Open netting frays and stretches where it is cut, so the back of a catch net needs a flat reinforcement up each side of its middle. Datum: the net's centre line and its lower edge; points are (out, up) in mm.

- The back netting's inner edge runs from (208, 0) to (91, 203), then straight up to (91, 565).
- From 363 up, a second net meets it along the same vertical edge, from the inner side.
- Cells are up to 20 mm; both nets are sewn to this part.
- A metal plate lies in the same plane, with corners at (182, 13), (158, 79) and (120, 91). From the first its edge runs straight down past the net's lower edge, from the last level to the centre line. Stay at least 1.5 mm clear of it.
- The same part must serve left and right.
- Load: the pull of the net and 2.7 g balls.
- 4,000 a year.

The edge turns a corner and passes a metal plate, so one shaped piece does better than straight strips joined at the bend. It is cut from 1 mm heavy fabric on a steel-rule die, which repeats the outline exactly.

The upper part is a band 28 mm wide, from 76 to 104 mm out. It straddles the vertical edge and gives each net 13 to 15 mm to be sewn to. It ends at 561 mm, just below the netting's top.

Lower down the outer edge slants from (104, 201) to (218, 0), and so covers the slanting net edge by 9 to 10 mm. The inner edge follows the plate with a gap of 2 to 2.6 mm. At the bottom 34 mm of width remains beside the plate, and at the plate's middle corner, the narrowest place, 10 mm.

The piece is flat and has no right or wrong face, so turned over it fits the other side.

The model, in build123d:

```python
"""Upright tape. Its origin is on the net's centre line, 1.3 mm above the net's lower edge."""

import math
from build123d import *

TABLE_Y = 447
CLOTH, TAPE_T, TAPE_W = 0.5, 1, 24
TUBE_D = 16
FRAME_Y = 95
POCKET_BORE = TUBE_D + 0.2
HUB_PLAN = [(182, 688, 3), (182, 712, 3), (158, 778, 4), (120, 790, 4)]  # the metal plate's right half: out, height above the floor, corner radius
ARM_Z = 700
UPRIGHT_X = 90
KNEE_Z = 1258
SIDE_X = 775
SIDE_LEAN = 7.7
TROUGH_LEAN = (17, 33.5)
X = Vector(1, 0, 0)
Y = Vector(0, 1, 0)


def sin(degrees):
    return math.sin(math.radians(degrees))


def cos(degrees):
    return math.cos(math.radians(degrees))


def anticlockwise(points):
    area = sum(a[0] * b[1] - a[1] * b[0] for a, b in zip(points, points[1:] + points[:1]))
    return points if area > 0 else points[::-1]


def outline(corners, inset=0):
    """A face from corners (x, y) or (x, y, radius)."""
    corners = anticlockwise(list(corners))
    with BuildSketch() as face:
        Polygon(*[c[:2] for c in corners], align=None)
        for x, y, *radius in corners:
            if radius and radius[0]:
                fillet(face.vertices().sort_by_distance((x, y, 0))[0], radius[0])
        if inset:
            offset(amount=-inset)
    return face.sketch


def drill(plane, points, d, depth=40):
    """Holes at points of a plane, so deep to each side of it."""
    with Locations(*[plane.location * Pos(x, y) for x, y in points]):
        Cylinder(d / 2, 2 * depth, mode=Mode.SUBTRACT)


def meet(*planes):
    """Where three planes cross."""
    a, b, c = (p.z_dir for p in planes)
    da, db, dc = (p.z_dir.dot(p.origin) for p in planes)
    return (b.cross(c) * da + c.cross(a) * db + a.cross(b) * dc) / a.dot(b.cross(c))


def level(z):
    return Plane.XY.offset(z)


def along(x):
    return Plane.YZ.offset(x)


def on_tube(centre, out, x_dir):
    return Plane(Vector(centre) + out * (POCKET_BORE / 2 + CLOTH), x_dir=x_dir, z_dir=out)


BACK = on_tube((0, FRAME_Y, ARM_Z), -Y, X)
SIDE = Plane((SIDE_X, TABLE_Y, ARM_Z), x_dir=Y, z_dir=(cos(SIDE_LEAN), 0, sin(SIDE_LEAN)))
REAR_WALL = on_tube((0, FRAME_Y, ARM_Z), Vector(0, -cos(TROUGH_LEAN[0]), -sin(TROUGH_LEAN[0])), X)
ARM_TIP = meet(BACK, SIDE, REAR_WALL)


def laid(plane, points):
    return [(v.X, v.Y) for v in (plane.to_local_coords(Vector(p)) for p in points)]


def on_back(x, z):
    return meet(BACK, along(x), level(z))


def cloth(corners, thickness=CLOTH, holes=(), d=0):
    with BuildPart() as piece:
        extrude(outline(corners), thickness)
        if holes:
            drill(Plane.XY, holes, d)
    return piece.part


x0, x1, top = UPRIGHT_X - TAPE_W / 2 - 2, UPRIGHT_X + TAPE_W / 2 + 2, KNEE_Z + 2
round_hub = [(x + 2, z + 2) for x, z, _ in HUB_PLAN[:0:-1]] + [(HUB_PLAN[0][0] + by, ARM_TIP.Z) for by in (2, TAPE_W + 12)]

result = cloth(laid(BACK, [on_back(*p) for p in ((x0, round_hub[0][1]), *round_hub, (x1, 900), (x1, top), (x0, top))]), TAPE_T)
```
